Please design the cylinder barrel of a small air-driven glue valve. All heights are from its lower face, in mm.

A spacer's spigot, 17.95 across, enters 4 from below with a 15.5 x 1.5 ring. A cap sits at 30, and its 19.95 spigot reaches down to 26 with a 17.5 x 1.5 ring. Between them runs a piston, 19.7 across, with a 2 mm O-ring on a 16.5 groove; the ring's centre travels from 18 to 23, and the piston's wide part never drops below 15.5. Below that are a 10.5 hub and a 14 mm spring.

Air that shuts the valve comes in under the piston through a short M5 fitting on the front. Pressure is 7 kgf/cm², at up to 600 cycles a minute. Four M3 tie screws pass on an 18 square. The outside is flush with the neighbours: 26 square, corners turned to 32.5. Keep it light; 1,500 a year.

The ring needs a smooth, straight bore and the port needs wall to thread, so the inside is stepped.

- **Cylinder:** 20 mm across for the top 17 mm. It squeezes the piston ring from 2 to 1.75 mm.
- **Spring room:** 18 mm across below. Its wall is 4 mm, five M5 threads; at 20 mm it would be 3 mm.
- **Port:** at 6.5 mm, above the spacer's spigot and below the piston ring's travel, so no ring wears on its edge.
- **Mouths:** both open by 0.5 mm a side over 1.2 mm, so the spigot rings slide in uncut.

The tie holes are 3.4 mm and leave 1.0 mm to the bore, or 0.5 mm at its flared mouth, enough at 0.7 MPa.

Aluminium 6061-T6 keeps it light. Square bar is fine-bored in one holding, so both diameters share an axis, then drilled and anodised.

The model, in CadQuery:

```python
"""Barrel."""

from math import radians, tan
import cadquery as cq

M5 = (5, 0.8, 4.2)
edge = 0.2  # broken edges and seams
seal_lead, seal_flare = 1.2, 0.5  # lead-in of a bore that an O-ring is pushed into: its length, and how far it opens a side
drill_angle = 140
side = 26
corner_d = 32.5
barrel_l = 30
bore, bore_l, spring_room_d = 20, 17, 18
tie_pitch, tie_hole_d = 18, 3.4
port_mouth_d = 5.1
close_port_z = 6.5  # on the barrel
port_thread_l, port_drill_l = 5.5, 7


def point(d):
    """Length of a drill's point."""
    return d / 2 / tan(radians(drill_angle / 2))


def half_section(*corners):
    """Sketch to revolve about Z, through corners given as (diameter, z)."""
    return cq.Workplane("XZ").polyline([(d / 2, z) for d, z in corners]).close()


def square_block(length):
    """A length of the square section with turned corners and broken ends."""
    return (
        cq.Workplane("XY")
        .rect(side, side)
        .extrude(length)
        .intersect(cq.Workplane("XY").circle(corner_d / 2).extrude(length))
        .faces("|Z")
        .edges()
        .chamfer(edge)
    )


def tapped_hole(thread, depth, drilled, mouth):
    """A countersunk tapped hole that runs down from z = 0 and ends in the drill's point."""
    major, _, core = thread
    return half_section(
        (0, 0), (mouth, 0), (major, (major - mouth) / 2), (major, -depth), (core, -depth),
        (core, -drilled), (0, -drilled - point(core)),
    ).revolve(360, (0, 0, 0), (0, 1, 0))


step = barrel_l - bore_l

# spring room and cylinder bore
cavity = half_section(
    (0, 0), (spring_room_d + 2 * seal_flare, 0), (spring_room_d, seal_lead),
    (spring_room_d, step - (bore - spring_room_d) / 2), (bore, step),
    (bore, barrel_l - seal_lead), (bore + 2 * seal_flare, barrel_l), (0, barrel_l),
).revolve(360, (0, 0, 0), (0, 1, 0))

# closing air port, M5 through the 4 mm wall, for a fitting's short stud
close_port = (
    tapped_hole(M5, port_thread_l, port_drill_l, port_mouth_d)
    .rotate((0, 0, 0), (1, 0, 0), 90)
    .translate((0, -side / 2, close_port_z))
)

tie_holes = (
    cq.Workplane("XY")
    .rarray(tie_pitch, tie_pitch, 2, 2)
    .circle(tie_hole_d / 2)
    .extrude(barrel_l)
)

result = square_block(barrel_l).cut(cavity).cut(close_port).cut(tie_holes)
```
